- Half of a 310 mm mecanum wheel; two identical halves meet back to back and hold eight free rollers.
- Datum: the wheel's axis and the joint face; z points away from that face.
- Roller axes pass 121 mm from the wheel's axis, every 45°. The one on +x leans 45° toward -y as z rises. Rollers are 154 mm long, 68 mm across the middle and 46.4 mm at the ends.
- Spindles: 170 mm long, 14.99 mm journals, M8 threads in both ends. Thrust bearings, 30 mm across, end 81 mm from the roller's middle and need 0.15 mm of float.
- Hub: 59.95 mm pilot, 10 mm high for this half; six M12 on a 95 mm circle. Its 120 mm flange bears on the inner half's web and reaches to 26 mm from the joint face.
- A 110 mm bearing housing reaches to 28 mm from the joint face.
- Loads: 6.6 kN on one roller, 3.1 kN along its axis, 336 N m on the hub.
- 120 a year.

Eight skewed seats on a hollow body would waste most of a billet if milled from solid, and a weldment would distort. A sand casting gives the shape from one pattern, and ductile iron takes the rollers' knocks.

The body is a trumpet with walls of roughly 9 to 11 mm. It is hollow almost to the joint, so the bearing housing can enter. The rim is cut into eight teeth, each with a lug across its roller's axis.

Only working faces are machined. Each lug gets a 15.1 mm saddle, open away from the wheel's axis: rollers drop in, and the floor load seats them. Its end face is 85 mm from the roller's middle, so the screw clamps the lug on the spindle's end. A 40 mm wide step at 81.15 mm leaves the float.

The web is 10 mm, bored 60 with six 13.5 mm holes. Two dowel holes align the halves. At 336 N m each M12 sees only 1.2 kN of shear.

CAD program (CadQuery, mm):

```python
"""Left hand dish."""

import cadquery as cq

WHEEL_R = 155
WHEEL_W = 171
ROLLERS = 8
ROLLER_ANGLE = 45
ROLLER_R = 34
ROLLER_HALF = 77
ROLLER_PITCH_R = WHEEL_R - ROLLER_R
ROLLER_BEARING = (15, 21, 20)
NEEDLE_CUP = 16
ROLLER_SEAT = ROLLER_HALF - NEEDLE_CUP
SPINDLE_HALF = 85
THRUST_FLOAT, THRUST_D = 0.15, 40  # left to each thrust bearing with the screws tight
THRUST_FACE = ROLLER_SEAT + ROLLER_BEARING[2] + THRUST_FLOAT
LUG_IN, LUG_OUT, TOOTH = 79.5, 94, 31
LUG = [(-40, -TOOTH), (2, -TOOTH), (14, -9), (12, 2), (3, 19), (-40, 19)]
WEB, HUB_R, PILOT_D, HUB_PCD, HUB_BOLTS = 10, 75, 60, 95, 6
DISH_OUTSIDE, DISH_INSIDE = [(84, 0), (96, 46), (131, WHEEL_W / 2)], [(116, WHEEL_W / 2), (86, 50), (HUB_R, WEB)]
DOWEL = (6, 10)
GRIP = 0.02
SHAFT_GRIP = 0.01
CLEAR = {3: 3.4, 4: 4.5, 5: 5.5, 6: 6.6, 8: 9, 10: 11, 12: 13.5}
SUNK_HEAD = 2.24  # ISO 10642, in diameters


def roller_frame(k):
    """Roller k of a wheel: z along its spindle, x away from the axle."""
    return (
        cq.Location((0, 0, 0), (0, 0, 1), 360 * k / ROLLERS)
        * cq.Location((ROLLER_PITCH_R, 0, 0))
        * cq.Location((0, 0, 0), (1, 0, 0), -ROLLER_ANGLE)
    )


def dish():
    """Half a right-hand wheel: a cast trumpet whose rim is cut into teeth, with a lug on each."""
    section = (
        cq.Sketch()
        .arc(*DISH_INSIDE)
        .segment(DISH_INSIDE[2], (0, WEB))
        .segment((0, WHEEL_W))
        .segment((DISH_INSIDE[0][0], WHEEL_W))
        .close()
        .assemble()
        .vertices("<Y and (not <X)")
        .fillet(5)
    )
    hollow = cq.Workplane("XZ").placeSketch(section).revolve(360, (0, 0, 0), (0, 1, 0))

    gap = (
        cq.Workplane(cq.Plane(roller_frame(0) * cq.Location((0, 0, LUG_OUT))))
        .box(130, 130, 70, centered=(True, True, False))
        .intersect(
            cq.Workplane(cq.Plane(roller_frame(1) * cq.Location((0, -TOOTH - 90 / 2, LUG_IN / 2))))
            .box(130, 90, 130)
        )
    )
    lug = (
        cq.Workplane("XY", origin=(0, 0, LUG_IN))
        .polyline(LUG)
        .close()
        .extrude(LUG_OUT - LUG_IN)
        .edges("|Z and (not <X)")
        .fillet(8)
    )

    casting = (
        cq.Workplane("XZ")
        .moveTo(*DISH_OUTSIDE[0])
        .threePointArc(*DISH_OUTSIDE[1:])
        .lineTo(0, WHEEL_W / 2)
        .lineTo(0, 0)
        .close()
        .revolve(360, (0, 0, 0), (0, 1, 0))
    )
    for k in range(ROLLERS):
        casting = casting.cut(gap.rotate((0, 0, 0), (0, 0, 1), 360 * k / ROLLERS))
    for k in range(ROLLERS):
        casting = casting.union(lug.val().moved(roller_frame(k)))
    casting = casting.cut(hollow)
    return casting.intersect(
        cq.Workplane("XY").box(2 * WHEEL_R, 2 * WHEEL_R, WHEEL_W / 2 - 0.5, centered=(True, True, False))
    )


JOURNAL_D, SADDLE_W = ROLLER_BEARING[0] - SHAFT_GRIP, ROLLER_BEARING[0] + 0.1
LUG_POCKETS = [(THRUST_FACE, THRUST_D, 0), (SPINDLE_HALF, SADDLE_W, (SADDLE_W - JOURNAL_D) / 2)]


def make_right_hand_dish():
    part = dish()
    part = part.cut(cq.Workplane("XY").circle(PILOT_D / 2).extrude(WEB))
    part = part.cut(
        cq.Workplane("XY").polarArray(HUB_PCD / 2, 30, 360, HUB_BOLTS).circle(CLEAR[12] / 2).extrude(WEB)
    )

    # cut with an undersize dowel reamer
    dowel_r, dowel_depth = (DOWEL[0] - GRIP) / 2, DOWEL[1] / 2 + 1
    dowel_hole = (
        cq.Workplane("XZ")
        .polyline([
            (0, 0),
            (dowel_r, 0),
            (dowel_r, dowel_depth),
            (DOWEL[0] / 2 - 0.1, dowel_depth),
            (0, dowel_depth + 1.7),
        ])
        .close()
        .revolve(360, (0, 0, 0), (0, 1, 0))
    )
    for x in (HUB_PCD / 2, -HUB_PCD / 2):
        part = part.cut(dowel_hole.translate((x, 0, 0)))

    for k in range(ROLLERS):
        for floor, width, centre in LUG_POCKETS:
            part = part.cut(
                cq.Workplane(cq.Plane(roller_frame(k) * cq.Location((centre + 15, 0, floor))))
                .slot2D(30 + width, width)
                .extrude(ROLLER_HALF - floor)
            )
    for k in range(ROLLERS):
        part = (
            cq.Workplane(cq.Plane(roller_frame(k) * cq.Location((0, 0, LUG_OUT))), obj=part.val())
            .pushPoints([(0, 0)])
            .cskHole(CLEAR[8], 8 * SUNK_HEAD, 90, depth=LUG_OUT - LUG_IN)
        )
    return part


right = make_right_hand_dish()
result = right.mirror("XZ")
```
